A hand valve for 50 mm water pipe opens and shuts by a quarter turn of this ball. Measure from its centre, with X along the pipe and Z up the stem.

- Two PTFE seats, at +X and -X, touch it on a sphere of 30 mm radius. Their bore is 38.5 mm.
- The stem's key comes from above. It is 7.5 mm thick and 26 mm long, ends at z = 23, and lies across the pipe when open and along it when shut.
- The key turns the ball with up to 7 N m.
- When shut, 10 bar pushes the ball with 1.4 kN, and it must be free to move onto the downstream seat.
- Open, the straight passage must be at least 34 mm across.
- Chlorinated water; 100,000 a year.
- The maker's moulds take no walls over 10 mm.

The seats fix the sphere at 60 mm. A 38 mm bore beats the 34 mm asked for and leaves an 11 mm wall, too thick for the moulds. So the ball is turned from hollow PVC-U bar in one chucking, which also keeps mould seams off the sealing surface.

The ends are cut flat at 22.3 mm from the centre and their outer edges rounded 1 mm, so they don't shave the seats. When shut, 3.8 mm of sphere remains between the seat's bore and that rounded edge.

The slot is milled square to the bore and runs out at both ends. When shut it lies along the pipe, and the ball can slide on the key to the downstream seat. It is 7.8 mm wide, 0.3 mm more than the key. Its floor is at z = 22, 1 mm below the key's end, with 3 mm of wall left over the bore.

CAD program (CadQuery, mm):

```python
"""Ball."""

import math

import cadquery as cq

PLAY = 0.3  # on the diameter of what turns or slides, on the radius of the threads
BALL_R, BALL_END, BALL_BORE_R, BALL_EDGE = 30, 22.3, 19, 1
SLOT_Z = 22  # the slot lies square to the bore
KEY = 7.5

# centre of the edge rounding, and where it runs into the sphere
edge_x = BALL_END - BALL_EDGE
edge_y = math.sqrt((BALL_R - BALL_EDGE) ** 2 - edge_x**2)
round_x = edge_x * BALL_R / (BALL_R - BALL_EDGE)
round_y = edge_y * BALL_R / (BALL_R - BALL_EDGE)

ball = (
    cq.Workplane("XY")
    .moveTo(-BALL_END, BALL_BORE_R)
    .lineTo(BALL_END, BALL_BORE_R)
    .lineTo(BALL_END, edge_y)
    .tangentArcPoint((round_x, round_y), relative=False)
    .threePointArc((0, BALL_R), (-round_x, round_y))
    .tangentArcPoint((-BALL_END, edge_y), relative=False)
    .close()
    .revolve(360, (0, 0, 0), (1, 0, 0))
)

slot = (
    cq.Workplane("XY")
    .workplane(offset=SLOT_Z)
    .rect(KEY + PLAY, 2 * BALL_R)
    .extrude(BALL_R - SLOT_Z)
)

result = ball.cut(slot)
```
